A gearbox with a hollow output turns a track sprocket on a robot carrier, and this part joins them. There is no bearing beyond the sprocket. The datum is the gearbox hub's outer face.

- Hub: 25 H8 bore, 112 mm long, with a keyway for an 8 x 7 x 50 mm key.
- A loose spacer fills the first 98 mm outward.
- Next comes a flange 8 mm thick with a 22.3 mm bore, fixed permanently to this part. The sprocket lies flat on the flange's outer face.
- An M8 bolt and a washer at the hub's far end draw everything together.
- Torque: 138 Nm at peak.
- Track pull: 2.5 kN across the axis, 110 mm out.
- It must come out of the hub for service after wet use.
- 400 a year.

Bending at the hub's face governs: 2,500 x 110 = 275 Nm. On a 25 mm shaft that is about 180 MPa, reversing every turn, so I use quenched and tempered 42CrMo4 and put no step there. The seat is ground to 24.96 mm from the inner end to the flange. That slides in the 25 H8 bore, but bare steel would seize there with rust after wet use, so the seat is coated with anti-seize paste each time it is fitted.

The only step, down to a 22 mm spigot, is at 98 mm. The lever there is 12 mm, and bending falls to about 29 MPa. A chamfer on the spigot takes the flange's weld, and the end stops 0.5 mm short of the flange's face, so that the sprocket lies flat. 42CrMo4 hardens and cracks beside a cold weld, and this weld carries all the torque, so shaft and flange are preheated to about 300 °C, welded with low-hydrogen filler and cooled slowly.

The shaft reaches 110 mm into the 112 mm hub, so the washer pulls on the hub. The keyway runs from 30 to 80 mm from the inner end, away from the worst bending. The key sees 11 kN on 126 mm², or 88 MPa. That end is tapped M8, 20 mm deep.

CAD program (OpenSCAD, mm):

```openscad
// Drive shaft. z = 0 is the inner end, tapped M8. It suits the gearbox's 25 H8 bore and DIN 6885 key, and has no step where the track's pull bends it.

$fn = 96;
eps = 0.01;

TRACK_X = 385;  // from the carrier's middle to the centre plane of each track
GEARBOX_X = 219;
BOX_HUB_L = 112;
SPROCKET_T = 8;
FLANGE_T = 8;
SPIGOT_D = 22;
SHAFT_D = 25;
SHAFT_PLAY = 0.04;
SHAFT_EDGE = 1;
SHAFT_IN_HUB = 110;
SHAFT_TAP_L = 20;
SHAFT_MOUTH = 9;  // countersink of the tapped hole
SPIGOT_EDGE = 2.5;  // the chamfer that takes the flange's weld
PARALLEL_KEY_B = 8;
PARALLEL_KEY_H = 7;
PARALLEL_KEY_L = 50;
KEY_DEPTH = 4;
KEY_AT = 55;
SHANK_L = TRACK_X - SPROCKET_T / 2 - FLANGE_T - GEARBOX_X - BOX_HUB_L / 2;
SHAFT_L = SHAFT_IN_HUB + SHANK_L + FLANGE_T - 0.5;

seat = (SHAFT_D - SHAFT_PLAY) / 2;
spigot = SPIGOT_D / 2;
mouth = SHAFT_MOUTH / 2;

module blank() {
    rotate_extrude()
        polygon([
            [0, 0],
            [seat - SHAFT_EDGE, 0],
            [seat, SHAFT_EDGE],
            [seat, SHAFT_IN_HUB + SHANK_L],
            [spigot, SHAFT_IN_HUB + SHANK_L],
            [spigot, SHAFT_L - SPIGOT_EDGE],
            [spigot - SPIGOT_EDGE, SHAFT_L],
            [0, SHAFT_L]
        ]);
}

module tapped_hole() {
    rotate_extrude()
        polygon([
            [0, -eps],
            [mouth, -eps],
            [mouth, 0],
            [4, (mouth - 4) * sqrt(3)],
            [4, SHAFT_TAP_L],
            [3.4, SHAFT_TAP_L],
            [3.4, SHAFT_TAP_L + 4],
            [0, SHAFT_TAP_L + 6]
        ]);
}

module keyway() {
    translate([SHAFT_D / 2 - KEY_DEPTH, 0, KEY_AT])
        rotate([90, 0, 90])
            linear_extrude(PARALLEL_KEY_H)
                hull()
                    for (side = [-1, 1])
                        translate([0, side * (PARALLEL_KEY_L - PARALLEL_KEY_B) / 2])
                            circle(d = PARALLEL_KEY_B);
}

difference() {
    blank();
    tapped_hole();
    keyway();
}
```
